A cable harness about 17 mm thick rises through the hollow shaft of a robot's base reducer and twists up to 170° each way, while the shaft spins round it at up to 1,930 rpm. Design the guard that keeps the two apart. It is carried by the turning link above; 300 are needed a year. With the reducer's output face as zero and up as positive, the spinning shaft runs from +1 to −64.5 mm and its pulley on to −77 mm, both with a Ø36 bore. The link offers a Ø48 recess up to +4 mm, and above it a Ø33 bore 8 mm long. Grease may be present.

The guard has to stand free inside a Ø36 spinning bore for its whole length. I make it Ø32.5 outside and Ø29 inside, which splits the room evenly: a 1.75 mm wall and 1.75 mm of air all round. The harness keeps 12 mm of play to twist in.

It reaches down to −78 mm, 1 mm past the pulley, so no lead can touch a moving edge. At the top a Ø39 collar stops against the floor of the link's recess. The collar's lower face is at +2 mm, 1 mm clear of the shaft's end.

Above the collar a 9 mm spigot of Ø32.94 goes through the Ø33 bore, stands 1 mm proud of it and is bonded there. The 0.03 mm gap suits retaining compound, and no screw heads get near the shaft. Turned from 6061 bar, the tube is light and smooth; its edges are chamfered for the leads.

The model, in FreeCAD:

```python
"""J1 cable tube."""

import FreeCAD as App
import Part
from FreeCAD import Vector

SLIP = 0.03


def spun(outline):
    """A body of revolution about Z, from (radius, height) corners."""
    points = [Vector(r, 0, z) for r, z in outline]
    half = Part.Face(Part.makePolygon(points + [points[0]]))
    return half.revolve(Vector(0, 0, 0), Vector(0, 0, 1), 360)


J1_TUBE_D = 33


def cable_tube(d, bore, length, collar):
    """It lines a reducer's spinning bore and is bonded into the link with retaining compound; the output face is z = 0"""
    lead = 0.3  # lead-in chamfers
    r_tube = (d - 0.5) / 2
    r_collar = collar / 2
    r_end = (d - 2 * SLIP) / 2
    r_bore = bore / 2
    return spun([
        # outside
        (r_tube - lead, -length),
        (r_tube, -length + lead),
        (r_tube, 2),
        (r_collar - lead, 2),
        (r_collar, 2 + lead),
        (r_collar, 4 - lead),
        (r_collar - lead, 4),
        (r_end, 4),
        (r_end, 13 - lead),
        (r_end - lead, 13),
        # inside
        (r_bore + lead, 13),
        (r_bore, 13 - lead),
        (r_bore, -length + lead),
        (r_bore + lead, -length),
    ])


result = cable_tube(J1_TUBE_D, 29, 78, 39)
Part.show(result)
```
